- Links a spring plunger to the launcher's flange, so that a switch senses when a satellite leaves.
- Datum: plunger axis; z = 0 is the flange face, x outward, in mm.
- The launcher's lip is 3 high and ends at x = 34. The foot must rest on the flange beyond it.
- Beyond the lip it works in a pocket 9 wide. The pocket ends at x = 43.5 at the flange, and its end slopes inward at 45° going up.
- Plunger: 5.95 across, lower end at z = 5, M3 thread in it. The screw's head is 2.4 high and must stay above the flange.
- A guide block's underside at z = 7 must stop the foot after 1 of upward travel. It has a hole at x = 18, 4.6 wide and 12.5 deep, to keep the foot from turning.
- A spring, 8.2 across, presses on the foot round the plunger at z = 6.
- Travel: 1 up, 7 down. Load at the flange: 5.6 N.
- Four a year.

The foot has to squeeze between a lip at 3 mm and a guide block at 7 mm. I run its arm from z = 3.5 to 6: 0.5 mm over the lip and 1 mm under the block, which is the upward stop asked for.

The arm is 5 mm wide and 2.5 mm thick. From the hub's edge to the middle of the toe it is 32.5 mm long, so 5.6 N gives 5.6 × 32.5 / 5.2 = 35 MPa. Stainless 303 bears that easily, doesn't rust on its sole, and mills well from bar.

The toe's sole is 5 × 5 mm, from x = 35.5 to 40.5, 1.5 mm clear of the lip. Its back slopes at 45° to follow the pocket.

An 11 mm hub carries the spring. A seat 6.2 mm across and 1 mm deep centres the plunger's end. A 4 mm peg, 11 mm high and in one piece with the arm, enters the block's hole. It still has 3 mm in there at full travel.

The model, in CadQuery:

```python
"""Plunger foot. Its hub carries the spring and stops the plunger going up; z = 0 is the sole of its toe."""

import cadquery as cq

RING_RECESS = 3
SWITCH_R = 127
FOOT_W, FOOT_T, FOOT_HUB, FOOT_SEAT, FOOT_GAP = 5, 2.5, 11, (6.2, 1), 0.5  # the seat takes the plunger's end; the gap is kept over the launcher's lip
TOE_R, TOE_L, TOE_NOSE = 165, 5, 1.5  # from the satellite's axis, which lies SWITCH_R inward of the plunger's, to the middle of the sole; the toe's back slopes at 45 degrees
PEG_D = 4
PEG_X = 18
PEG_L = 11
FOOT_Z, TOE_TIP = RING_RECESS + FOOT_GAP, TOE_R + TOE_L / 2 - SWITCH_R
SPRING_Z = FOOT_Z + FOOT_T
BRACKET_R = 3.2
CLEAR = {2.5: 2.9, 3: 3.4, 4: 4.5, 5: 5.5, 6: 6.6}


def foot_plan():
    arm = cq.Workplane("XY").box(TOE_TIP, FOOT_W, SPRING_Z, centered=(False, True, False))
    hub = cq.Workplane("XY").circle(FOOT_HUB / 2).extrude(SPRING_Z)
    return hub.union(arm).edges("|Z").edges("<X").fillet(BRACKET_R)


heel, knee = TOE_TIP - TOE_L, TOE_TIP + TOE_NOSE - SPRING_Z
peg = cq.Workplane("XY", origin=(PEG_X, 0, SPRING_Z)).circle(PEG_D / 2).extrude(PEG_L).faces(">Z").edges().chamfer(0.5)
foot = (
    cq.Workplane("XZ")
    .polyline([(-FOOT_HUB, FOOT_Z), (heel, FOOT_Z), (heel, 0), (TOE_TIP, 0), (TOE_TIP, TOE_NOSE), (knee, SPRING_Z), (-FOOT_HUB, SPRING_Z)])
    .close()
    .extrude(FOOT_HUB, both=True)
    .intersect(foot_plan())
    .union(peg)
    .copyWorkplane(cq.Workplane("XY", origin=(0, 0, SPRING_Z)))
    .pushPoints([(0, 0)])
    .cboreHole(CLEAR[3], FOOT_SEAT[0], FOOT_SEAT[1], FOOT_T)
)

result = foot
```
